A gas spring holds a mower's hood open, and a loose pin joins each of its ends to a lug.
- The spring's eye is 8 mm wide with an 8 mm bore. The pin's head lies against it.
- Beyond the eye come a gap of 0.3 mm and then a lug 5 mm thick with an 8.2 mm hole.
- A standard DIN 6799 clip, 0.7 mm thick for a 6 mm groove, secures the far end.
- The spring pushes with 120 N, and the eye turns on the pin whenever the hood moves.
- The pin must go in by hand, outdoors, and come out again for service.
- We need 600 a year.

Eye, gap and lug add up to 13.3 mm. I place the clip groove 13.6 mm under the head, so the joint turns freely. Eye and lug alone fill 13 mm of that, and the clip has 0.2 mm of room in its groove, so the end play is 0.8 mm in all.

The shank is 7.8 mm, which slips through both holes by hand after zinc plating. Strength is no issue. The spring's force acts 6.8 mm from the lug's middle and bends the pin with 120 x 6.8 / 46.6 mm³ = 18 MPa.

The head is 14 mm across and 3 mm thick, enough to stop against the eye. The groove is 6 mm in diameter and 0.9 mm wide for the clip. Behind it 3 mm of full shank remains, with a 0.8 mm chamfer to find the holes. It is a plain turned part in C45, made from bar in one clamping.

The part in build123d (millimetres):

```python
"""Strut pin."""

import math
from build123d import *

ACTUATOR_PIN = 10
LEVER_T = 6
LEVER_GAP = 25


def contour(points, radii):
    """A closed wire through points, each corner rounded by its radius."""
    edges, ends = [], []
    for before, corner, after, radius in zip([points[-1], *points], points, [*points[1:], points[0]], radii):
        a, b = (before - corner).normalized(), (after - corner).normalized()
        half = math.radians(a.get_angle(b)) / 2
        back = radius / math.tan(half) if radius else 0
        crown = corner + (a + b).normalized() * (radius / math.sin(half) - radius) if radius else None
        ends.append((corner + a * back, crown, corner + b * back))
    for (start, crown, end), following in zip(ends, [*ends[1:], ends[0]]):
        if crown is not None:
            edges.append(Edge.make_three_point_arc(start, crown, end))
        if (following[0] - end).length > 1e-6:
            edges.append(Edge.make_line(end, following[0]))
    return Wire(edges)


def outline(corners, radius=0, holes=()):
    """A face from corners (u, v) or (u, v, corner radius)."""
    if sum(a[0] * b[1] - a[1] * b[0] for a, b in zip(corners, [*corners[1:], corners[0]])) < 0:
        corners = corners[::-1]
    return Face(contour([Vector(c[0], c[1]) for c in corners], [c[2] if len(c) > 2 else radius for c in corners]), list(holes))


CLEVIS_HALF = LEVER_GAP / 2 + LEVER_T
PINS = {"Actuator pin": (ACTUATOR_PIN, 2 * CLEVIS_HALF + 0.6, 8, 1), "Strut pin": (8, 13.6, 6, 0.7)}


def pin_profile(hole, grip, groove, clip):
    """A clevis pin under its head at z = 0; corners (radius, z) from the head to the tip."""
    r, end = hole / 2 - 0.1, -grip - clip - 3.2
    return [(hole / 2 + 2.5, 3), (hole / 2 + 3, 2.5), (hole / 2 + 3, 0), (r, 0), (r, -grip), (groove / 2, -grip), (groove / 2, -grip - clip - 0.2), (r, -grip - clip - 0.2), (r, end + 0.8), (r - 0.8, end)]


kind = "Strut pin"

profile = pin_profile(*PINS[kind])
with BuildPart() as pin:
    with BuildSketch(Plane.XZ):
        add(outline([(0, profile[0][1]), *profile, (0, profile[-1][1])]))
    revolve(axis=Axis.Z)

result = pin.part
```
